Eight RJ45 ports (IEC 60603-7) in one row, latch up, on a 1.6 mm board. Datum: front face y = 0, board top z = 0, centre x = 0.

- The nose stands in a window 127.8 x 13.6 mm, from z = -0.3, in a 1.5 mm plate, and must not pass through it.
- Board holes: 2.15 mm at x = ±15.9 and ±47.7, y = 8. The board starts at y = 5.
- Each port takes a contact insert from behind: 10 mm wide, y = 3.7 to 22.8, with snap barbs to ±5.5 mm ending at y = 5.6, runners 11.4 mm wide from z = 1.0, and a rear wall up to z = 8.4.
- Its eight springs, 0.49 mm wide and 1.02 mm apart, end at y = 2.75 and press up at z = 2.1.
- Steel lies 2.6 mm below the board's top. A sliding deck passes at z = 15.2 and may rest on the block.
- Terminals start at y = 23.2.
- Plug push 20 N; V-0; soldered boards; 120,000 a year.

Plug fit and eight fine springs ask for a stiff, accurate moulding, so I choose PBT-GF30 V0. One mould half forms the mouths, the other the tunnels from behind, and a slide the underside.

Ports are 15.9 mm apart. The 4 mm webs between mouths are cored 1.6 mm wide, leaving 1.2 mm walls that cool evenly. The nose is 13 mm high; behind the plate the body grows to 14 mm and stops there. Each mouth is 11.9 x 6.8 mm with a 0.5 mm lead-in, and its catches end 2.4 mm behind the face.

Under the sill a comb with 0.6 mm slots keeps the spring tips apart and holds them down at z = 2.1. A skirt below the sill screens them from the plate in front; downward only air parts them from the steel, 4.1 mm at rest and over 2 mm with a plug in. Tunnels widen rearward into hoods, with a rail on each side for the insert's runners and notches for its barbs.

Four 2 mm pegs are heat-staked under the board; 20 N on just one of them is 6.4 MPa. Ribs reach z = 15, with a ramp behind, so a deck that sags a little rides up and rests on them.

The model, in FreeCAD:

```python
"""Jack block. As fitted; staked=False gives it as moulded, with straight pegs."""

import math

import FreeCAD as App
import Part
from FreeCAD import Vector

PLATE_T = 1.5
PORT_PITCH = 15.9
PORTS = 8
BLOCK_W, NOSE_H = PORTS * PORT_PITCH, 13
MOUTH_W, MOUTH_H, SILL_H, MOUTH_LEAD = 11.9, 6.8, 3, 0.5
LATCH_W, LATCH_H, LEVER_W = 6.3, 8.4, 4.06
CATCH_Y, STOP_Y, PLUG_NOSE_Y = 2.4, 8.7, 11.3
POCKET, POCKET_X, POCKET_Z = (3, 1.5), 5.7, 11.4
BLOCK_H, BLOCK_D, WALL, DRAFT, CORE_W = 14, 9.9, 1.2, 0.6, 1.6
SKIRT_H, REST_H = 2.4, 15  # the skirt ends 0.2 mm above the steel, and a deck that sags rests on the ribs
TUNNEL_W, TUNNEL_H, HOOD_W, HOOD_H, HOOD_END, RAIL_H = 10.2, 7, 11.6, 8.4, 22.8, 0.9
NOTCH_W, NOTCH_H = 11.6, 1.8
COMB_SLOT, COMB_Y, COMB_END, COMB_H = 0.6, 2.6, 3.6, 2.1  # under the sill
PEG_D = 2
PEG_Y = 8
STAKE_D = 4
STAKE_H = 0.8
WAYS = 8
CONTACT_PITCH = 1.02
PLAY = 0.1
BARB_Y = 5.7
BOARD_T = 1.6
LEAD_IN = 0.4
EDGE_R = 0.3


def row(count, pitch):
    return [(i - (count - 1) / 2) * pitch for i in range(count)]


PORT_X = row(PORTS, PORT_PITCH)
WEB_X = row(PORTS - 1, PORT_PITCH)
PEG_X = WEB_X[::2]
PIN_X = row(WAYS, -CONTACT_PITCH)  # pin 1 is on the right when the latch is up
CEILING_Z = SILL_H + MOUTH_H


def frustum(x, z, width, height, start, end, taper=DRAFT):
    """A block centred on x and z, of the given size at depth start, that narrows toward depth end."""
    inset = abs(end - start) * math.tan(math.radians(taper))
    front, rear = (0, inset) if start < end else (inset, 0)
    w, h = width / 2, height / 2
    return Part.makeWedge(
        x - w + front, min(start, end), z - h + front, z - h + rear, x - w + rear,
        x + w - front, max(start, end), z + h - front, z + h - rear, x + w - rear,
    )


def port_boxes(start, end, z, width, height):
    """A box for each port from depth start to depth end, with its lower edge at z."""
    return [Part.makeBox(width, end - start, height, Vector(x - width / 2, start, z)) for x in PORT_X]


def flare(start, end, z, width, height, taper=DRAFT):
    """An opening for each port, of the given size at depth start, that widens toward depth end."""
    grow = abs(end - start) * math.tan(math.radians(taper))
    return [
        frustum(x, z + height / 2, width + 2 * grow, height + 2 * grow, end, start, taper) for x in PORT_X
    ]


def rounded_core(width, height, depth):
    """A core with rounded corners, centred on the y axis, that narrows from y = 0 to y = depth."""
    inset = depth * math.tan(math.radians(DRAFT))
    w, h = width / 2, height / 2
    x, z = w - EDGE_R, h - EDGE_R
    origin, axis = Vector(0, 0, 0), Vector(0, 1, 0)
    profile = Part.makePolygon(
        [origin, Vector(EDGE_R, 0, 0), Vector(EDGE_R - inset, depth, 0), Vector(0, depth, 0), origin]
    )
    corner = Part.Face(profile).revolve(origin, axis, 90)
    parts = [Part.makeWedge(-x, 0, -h, -h + inset, -x, x, depth, h, h - inset, x)]
    for angle, corner_x, corner_z in ((0, x, -z), (90, -x, -z), (180, -x, z), (270, x, z)):
        parts.append(corner.rotated(origin, axis, angle).translated(Vector(corner_x, 0, corner_z)))
    middle = Part.makeWedge(-w, 0, -z, -z, -w + inset, w, depth, z, z, w - inset)
    return middle.fuse(parts).removeSplitter()


staked = True

pegs = [(x, PEG_Y) for x in PEG_X]

# drawn about the board's top, and halved below
block = frustum(0, 0, BLOCK_W, 2 * BLOCK_H, STOP_Y, 0)
block = block.fuse(
    Part.makeBox(BLOCK_W, BLOCK_D - STOP_Y, 2 * BLOCK_H, Vector(-BLOCK_W / 2, STOP_Y, -BLOCK_H))
)
# ribs, with a ramp for the sliding deck's edge
block = block.fuse([frustum(x, 0, WALL, 2 * REST_H, STOP_Y, 0) for x in PEG_X])
ramps = []
for x in PEG_X:
    profile = Part.makePolygon(
        [
            Vector(x - WALL / 2, y, z)
            for y, z in ((STOP_Y, BLOCK_H), (BLOCK_D, BLOCK_H), (STOP_Y, REST_H), (STOP_Y, BLOCK_H))
        ]
    )
    ramps.append(Part.Face(profile).extrude(Vector(WALL, 0, 0)))
block = block.fuse(ramps)
# a hood over each contact insert
block = block.fuse(
    [frustum(x, 0, HOOD_W + 2 * WALL, 2 * (HOOD_H + WALL), BLOCK_D, HOOD_END) for x in PORT_X]
)
# the shoulder that bears behind the plate
block = block.cut(Part.makeBox(BLOCK_W, PLATE_T, BLOCK_H, Vector(-BLOCK_W / 2, 0, NOSE_H)))
block = block.common(
    Part.makeBox(2 * BLOCK_W, 4 * HOOD_END, 2 * REST_H, Vector(-BLOCK_W, -2 * HOOD_END, 0))
)
block = block.removeSplitter()
front_face = min(block.Faces, key=lambda face: face.CenterOfMass.y)
block = block.makeChamfer(LEAD_IN, front_face.Edges)
# a skirt, between the springs' tips and the plate
block = block.fuse(
    Part.makeBox(
        BLOCK_W - 2 * LEAD_IN,
        COMB_END - PLATE_T,
        SKIRT_H,
        Vector(-BLOCK_W / 2 + LEAD_IN, PLATE_T, -SKIRT_H),
    )
)

# room for the plug's body
block = block.cut(flare(STOP_Y, 0, SILL_H, MOUTH_W, MOUTH_H))
# latch slots, between the catches
block = block.cut(port_boxes(0, CATCH_Y, SILL_H, LATCH_W, LATCH_H))
block = block.cut(port_boxes(0, CATCH_Y, SILL_H, LEVER_W, NOSE_H - SILL_H))
# lead-in
block = block.cut(flare(MOUTH_LEAD, 0, SILL_H, MOUTH_W, MOUTH_H, taper=45))
block = block.cut(flare(MOUTH_LEAD, 0, SILL_H, LATCH_W, LATCH_H, taper=45))
# the latch springs up in here
block = block.cut(flare(CATCH_Y, BLOCK_D, CEILING_Z, LATCH_W, NOSE_H - CEILING_Z))
# room for the plug's nose
block = block.cut(port_boxes(STOP_Y, PLUG_NOSE_Y, SILL_H, LATCH_W, MOUTH_H))
# The insert's tunnel widens toward the rear; its last step leaves a rail on each side
for start, end, z, width, height in (
    (COMB_END, STOP_Y, -WALL, TUNNEL_W, SILL_H + 2 * WALL),
    (STOP_Y, HOOD_END, -WALL, TUNNEL_W + 2 * PLAY, TUNNEL_H + WALL),
    (BLOCK_D, HOOD_END, RAIL_H + PLAY, HOOD_W, HOOD_H - RAIL_H - PLAY),
):
    block = block.cut(flare(start, end, z, width, height))
# notches for its barbs
block = block.cut(port_boxes(COMB_END, BARB_Y, 0, NOTCH_W, NOTCH_H))
# comb for the springs' tips
block = block.cut(port_boxes(COMB_Y, COMB_END, -SKIRT_H, PIN_X[0] - PIN_X[-1] + COMB_SLOT, SKIRT_H))
block = block.cut(
    [
        Part.makeBox(
            COMB_SLOT,
            COMB_END - COMB_Y,
            SKIRT_H + COMB_H,
            Vector(x + pin - COMB_SLOT / 2, COMB_Y, -SKIRT_H),
        )
        for x in PORT_X
        for pin in PIN_X
    ]
)

# a pocket on each side of the latch
pocket = rounded_core(POCKET[0], POCKET[1], STOP_Y - WALL)
block = block.cut(
    [pocket.translated(Vector(x + side * POCKET_X, 0, POCKET_Z)) for x in PORT_X for side in (-1, 1)]
)
# the webs are cored from behind
core = rounded_core(CORE_W, CEILING_Z - WALL, BLOCK_D - PLATE_T)
core = core.rotated(Vector(0, 0, 0), Vector(0, 0, 1), 180)
block = block.cut([core.translated(Vector(x, BLOCK_D, (WALL + CEILING_Z) / 2)) for x in WEB_X])
# pegs, heat-staked under the board
block = block.fuse([Part.makeCylinder(PEG_D / 2, BOARD_T, Vector(x, y, -BOARD_T)) for x, y in pegs])
stake_d = STAKE_D if staked else PEG_D
stake_h = STAKE_H * (1 if staked else (STAKE_D / PEG_D) ** 2)
block = block.fuse(
    [Part.makeCylinder(stake_d / 2, stake_h, Vector(x, y, -BOARD_T - stake_h)) for x, y in pegs]
)
block = block.removeSplitter()
if not staked:
    tip_z = -BOARD_T - stake_h
    block = block.makeChamfer(
        LEAD_IN, [edge for edge in block.Edges if abs(edge.CenterOfMass.z - tip_z) < 1e-4]
    )

result = block
Part.show(result)
```
